Design the coupling that turns a magnet disc from an actuator shaft above it. z = 0 is the magnet's top face.

The magnet is 29.8 mm across and 10.8 mm thick, brittle, and has two full-height rim grooves on the x axis. They are 3.1 mm wide and flat-sided from radius 11.2 mm outward. The edges of both magnet faces, those at the grooves too, are chamfered 0.3 mm. The shaft ends in a tang at z = 5, a 5.8 mm round with two flats that leave it 3.95 mm thick in x and 5.8 mm wide in y. Magnet and shaft may be slightly out of line and must not load each other sideways.

Above the magnet is a room 28.2 mm across with its ceiling at z = 5.4. A 1 mm thrust washer, 14.4 mm in bore, goes under that ceiling with 0.4 mm of end float. A 14 mm bore continues up to z = 12.2 and must be sealed against grease and dust by an 11 x 1.5 O-ring.

In normal use the worst shock is 3.8 N m. The part must not short the magnet's field. We need 1,500 a year.

A steel that carries flux would short the magnet, so the hub is 303 stainless, turned from bar and then milled.

To let both neighbours float, I put the two drives at right angles. A slot 4 mm wide and 8 mm long lets the tang slide along y. Two dogs under the flange let the magnet slide along x. The slot is 7.5 mm deep, so the tang engages over 6.5 mm and keeps 1 mm free below it.

The dogs are 3 mm wide and 5 mm long, cut from a ring between 22.5 and 27.6 mm. Flat flanks spread the load on the brittle magnet. The shock puts about 3,800 / 25 = 152 N on each dog, or some 14 MPa on the 2.5 x 4.4 mm of flank left between the magnet's chamfer and the dog's tip chamfer.

The flange is 4 mm thick, which leaves room for washer and float. The boss is 13.8 mm across, with an O-ring groove down to 11.4 mm. That squeezes the 1.5 mm cord by 0.2 mm and leaves 1.7 mm of wall outside the slot's ends.

CAD program (CadQuery, mm):

```python
"""Drive hub."""

import cadquery as cq

EDGE, LEAD = 0.2, 0.3  # broken edge, lead-in
SEAL_LEAD = (0.35, 1)
FLANGE_D, FLANGE_H = 27.6, 4
HUB_D = 13.8
HUB_H = 11.5
HUB_GROOVE_D = 11.4
HUB_GROOVE_W = 2
HUB_GROOVE_Z = 8
DOG_W = 3
DOG_H = 5
DOG_BORE = 22.5
DOG_ROOT_R = 0.2
SLOT_W, SLOT_L, SLOT_DEPTH = 4, 8, 7.5

# (r, z) points of the half section, from the bore between the dogs up the outside
HUB_SECTION = [
    (0, 0),
    (DOG_BORE / 2, 0),
    (DOG_BORE / 2, -DOG_H),
    (FLANGE_D / 2 - EDGE, -DOG_H),
    (FLANGE_D / 2, -DOG_H + EDGE),
    (FLANGE_D / 2, FLANGE_H - LEAD),
    (FLANGE_D / 2 - LEAD, FLANGE_H),
    (HUB_D / 2, FLANGE_H),
    (HUB_D / 2, HUB_GROOVE_Z - HUB_GROOVE_W / 2),
    (HUB_GROOVE_D / 2, HUB_GROOVE_Z - HUB_GROOVE_W / 2),
    (HUB_GROOVE_D / 2, HUB_GROOVE_Z + HUB_GROOVE_W / 2),
    (HUB_D / 2, HUB_GROOVE_Z + HUB_GROOVE_W / 2),
    (HUB_D / 2, HUB_H - SEAL_LEAD[1]),
    (HUB_D / 2 - SEAL_LEAD[0], HUB_H),
    (0, HUB_H),
]

# Floating coupling between shaft and magnet, with two dogs in the magnet's grooves
outline = (
    cq.Workplane("YZ")
    .moveTo(0, -DOG_H)
    .lineTo(DOG_W / 2 - LEAD, -DOG_H)
    .lineTo(DOG_W / 2, -DOG_H + LEAD)
    .lineTo(DOG_W / 2, -DOG_ROOT_R)
    .tangentArcPoint((DOG_W / 2 + DOG_ROOT_R, 0), relative=False)
    .lineTo(FLANGE_D, 0)
    .lineTo(FLANGE_D, 2 * HUB_H)
    .lineTo(0, 2 * HUB_H)
    .mirrorY()
    .extrude(FLANGE_D, both=True)
)
slot = (
    cq.Workplane("XY", origin=(0, 0, HUB_H))
    .slot2D(SLOT_L, SLOT_W, 90)
    .extrude(-SLOT_DEPTH)
)
hub = (
    cq.Workplane("XZ")
    .polyline(HUB_SECTION)
    .close()
    .revolve(360, (0, 0), (0, 1))
    .intersect(outline)
    .cut(slot)
    .faces(">Z")
    .edges()
    .filter(lambda e: e.Length() < SLOT_L)  # the slot's mouth, not the rim
    .chamfer(LEAD)
)

result = hub
```
